The hydraulic tank of a demolition machine is a bent shell, open on one long side, and this piece closes that side. The opening is 830 mm long and 475 mm high over the shell's outer faces, and the end plates, which go on last, lie against its two short ends and reach 6 mm past it toward the frame wall. A fixed frame wall runs parallel to the opening, 14 mm outside it, so the closure and any bulge must stay within that gap, and leave room for the oil sensor's 6 mm cable, which climbs there. It holds oil up to 475 mm deep, vented to the air, on a machine that shakes. We need 80 a year, oil-tight for life.

With 14 mm of room, a dished or ribbed panel has little space, so I look first at a flat sheet. Oil 475 mm deep presses with about 4 kPa at the bottom. If that acted over the whole sheet, 4 mm of steel held at its edges would bulge about 0.4 mm and see about 27 MPa. No ribs are needed, and nearly 10 mm remains to the frame wall, enough for the 6 mm cable.

The sheet measures 830 × 475 mm, flush with the shell's outer faces, and lies on the shell's two long edges. Its short edges meet the end plates, which stand 2 mm proud of it. The seam can then be welded all round from outside. It has no holes, so there is nothing else to seal on the side that nobody can reach once the tank is in place. Mild steel S235, cut by laser, welds tight and is strong enough.

CAD program (build123d, mm):

```python
"""Tank back, drawn flat: x runs along the tank, y is the height, and z points out to the frame wall. x and y count from the machine's own origin, so the sheet lies well off (0, 0); z counts from the shell's edges."""

import math
from build123d import *

def polar(radius, angle, centre=(0, 0)):
    return (centre[0] + radius * math.cos(math.radians(angle)), centre[1] + radius * math.sin(math.radians(angle)))


def bearing(a, b):
    return math.degrees(math.atan2(b[1] - a[1], b[0] - a[0]))


def box(x0, x1, y0, y1, radius=0):
    return [(x0, y0, radius), (x1, y0, radius), (x1, y1, radius), (x0, y1, radius)]


TANK_X = (-440, 390)
TANK_Z = (945, 1420)
TANK_T = 4


def wrapped(circles):
    """The face inside a band laid anticlockwise round circles (x, y, radius); a negative radius is a hollow."""
    runs, edges = [], []
    for a, b in zip(circles, circles[1:] + circles[:1]):
        heading = bearing(a, b) - math.degrees(math.asin((b[2] - a[2]) / math.dist(a[:2], b[:2])))
        runs.append((polar(a[2], heading - 90, a), polar(b[2], heading - 90, b), heading))
    for (start, end, heading), following in zip(runs, runs[1:] + runs[:1]):
        edges.append(Edge.make_line(start, end))
        if math.dist(end, following[0]) > 1e-6:
            edges.append(Edge.make_tangent_arc(end, polar(1, heading), following[0]))
    return Face(Wire(edges))


def turn_at(before, corner, after):
    return (bearing(corner, after) - bearing(before, corner) + 180) % 360 - 180


def rounded(corners):
    """The face inside anticlockwise corners (x, y, radius)."""
    circles = []
    for before, corner, after in zip(corners[-1:] + corners[:-1], corners, corners[1:] + corners[:1]):
        turn = turn_at(before, corner, after)
        radius = math.copysign(corner[2], turn)
        circles.append((*polar(radius / math.cos(math.radians(turn / 2)), bearing(before, corner) + 90 + turn / 2, corner), radius))
    return wrapped(circles)


def block(x0, x1, y0, y1, z0, z1, radius=0, mode=Mode.ADD):
    extrude(Plane.XY.offset(z0) * rounded(box(x0, x1, y0, y1, radius)), amount=z1 - z0, dir=(0, 0, 1), mode=mode)


with BuildPart() as plate:
    block(*TANK_X, *TANK_Z, 0, TANK_T)

result = plate.part
```
